We need the fixed internal gear of a 7.2:1 planetary stage, 5,000 a year. Heights are from the housing floor on which it rests.

- Housing: 52.00 mm bore; the floor is open inside 36 mm.
- A bearing carrier closes on the gear's front at 9 mm. Its three M3 screws pass through to the floor on a 46 mm circle, 120° apart.
- A 3 mm dowel stands up from the floor on that circle, 12.5° clockwise from one screw as seen from the front. It only clocks the parts.
- Three planets orbit at 10.8 mm radius, from 0.45 to 8.45 mm: 39 teeth, module 0.4, 20°, shift −0.2, 14.44 mm across the roots and 16.24 mm across the tips, thinned by 0.02 mm. The sun has 15 teeth.
- Mesh play: 0.04 mm.

At most the gear holds 5 N m, with 90 N at each mesh. It runs in grease, indoors.

A sun of 15 and planets of 39 need 15 + 2 × 39 = 93 teeth. I widen the tooth spaces by 0.02 mm, which with the thinned planets gives the 0.04 mm of play. The 36.4 mm bore clears the planets' roots by 0.18 mm, and the 38.04 mm root circle clears their tips by 0.1 mm.

The outside is 52.04 mm, a press fit that centres the teeth. The torque goes through the clamped faces: 5 N m at about 22 mm radius is 227 N, which three M3 screws hold by friction. So the screw holes can be 3.4 mm with clearance. The dowel hole is 3.1 mm, countersunk on the floor side, where the gear goes over the dowel.

The material is 42CrMo4, turned from tube, drilled, broached and hardened. The outside is ground last, since hardening moves it. Between the edge chamfers, 1.3 mm of steel stays outside the screw holes.

The model, in CadQuery:

```python
"""Ring gear. z = 0 is the front face, under the bearing carrier; the housing floor is at z = 9."""

import math
import cadquery as cq

LEAD = 0.4  # lead-in chamfers
CLEAR = {2.5: 2.9, 3: 3.4, 4: 4.5}
FACE_PCD = 46
MODULE = 0.4
RING_Z = 93
SHIFT = 0.2
BACKLASH = 0.02
RING_D = 52
RING_PRESS = 0.04
RING_BORE = 36.4
RING_W = 9
DOWEL_D = 3
DOWEL_ANGLE = 12.5
DOWEL_PLAY = 0.1


def polar(r, angle):
    return r * math.cos(math.radians(angle)), r * math.sin(math.radians(angle))


DOWEL_HOLE = polar(FACE_PCD / 2, DOWEL_ANGLE)


def flank(teeth, shift, thinner, root, tip, count=3):
    """(radius, angle from the tooth's middle) along an involute flank of 20 degrees."""
    pitch, pressure = MODULE * teeth / 2, math.radians(20)
    base = pitch * math.cos(pressure)
    half = (MODULE * (math.pi / 2 + 2 * shift * math.tan(pressure)) - thinner) / (2 * pitch) + math.tan(pressure) - pressure
    points = []
    for k in range(count):
        r = root + (tip - root) * k / (count - 1)
        a = math.acos(base / r)
        points.append((r, math.degrees(half - math.tan(a) + a)))
    return points


def gear_outline(teeth, points):
    """A wheel with one tooth on +x."""
    (root, foot), (middle, waist), (tip, land) = points
    outline = cq.Workplane("XY").moveTo(*polar(root, -foot))
    for k in range(teeth):
        turn = 360 * k / teeth
        if k:
            outline = outline.lineTo(*polar(root, turn - foot))
        outline = (
            outline.threePointArc(polar(middle, turn - waist), polar(tip, turn - land))
            .lineTo(*polar(tip, turn + land))
            .threePointArc(polar(middle, turn + waist), polar(root, turn + foot))
        )
    return outline.close()


RING_FLANK = flank(RING_Z, -SHIFT, -BACKLASH, RING_BORE / 2, MODULE * (RING_Z / 2 + 1.25 - SHIFT))

gear = (
    cq.Workplane("XY")
    .circle((RING_D + RING_PRESS) / 2)
    .extrude(RING_W)
    .faces("<Z or >Z")
    .edges()
    .chamfer(LEAD)
    .cut(gear_outline(RING_Z, RING_FLANK).extrude(RING_W))
)

gear = (
    gear.faces(">Z")
    .workplane(origin=(0, 0, RING_W))
    .polarArray(FACE_PCD / 2, 0, 360, 3)
    .hole(CLEAR[3])
    .pushPoints([DOWEL_HOLE])
    .cskHole(DOWEL_D + DOWEL_PLAY, DOWEL_D + 2 * LEAD, 90)
)

result = gear
```
